- Carries a drone's autopilot on its equipment tray and takes the sharp buzz of motors and propellers off its motion sensors. Slower vibration is filtered in software.
- Above: the autopilot's flat base, 39 × 54 mm with 3 mm corners; 40 g.
- Below: a flat, varnished plywood tray.
- The autopilot must stay level and must not rock in manoeuvres of 4 g (1.6 N).
- Rotors turn at about 6,050 rpm, or 101 Hz.
- Inside the body, −10 to 45 °C, some damp.
- 200 a year.

A soft layer between two flat faces needs no screws, which would carry the buzz past it. I cut it from 3 mm closed-cell EPDM foam, which does not soak up damp, and bond it on both faces.

The pad is 37 × 52 mm, 1 mm inside the case all round, so that no edge sticks out to catch or peel. Its corners are 4 mm. Supporting nearly the whole base keeps the unit from rocking: 1.6 N on 19 cm² is under 0.001 MPa.

That area has a cost. Under only 40 g such a pad is stiff, and I do not expect it to isolate the rotors' 101 Hz. It should damp the higher buzz, which is what is asked, and a vibration log in flight has to confirm it. If it fails, four small pads would be softer.

The model, in OpenSCAD:

```openscad
// Autopilot pad. Damps the inertial sensors

$fn = 96;

PAD_THICK = 3;
AUTOPILOT = [39, 54, 18];
CORNER_RADIUS = 4;

// A rounded window, centred on the origin.
module window(width, length, radius) {
    offset(r = radius)
        square([width - 2 * radius, length - 2 * radius], center = true);
}

linear_extrude(height = PAD_THICK, center = true)
    window(AUTOPILOT[0] - 2, AUTOPILOT[1] - 2, CORNER_RADIUS);
```
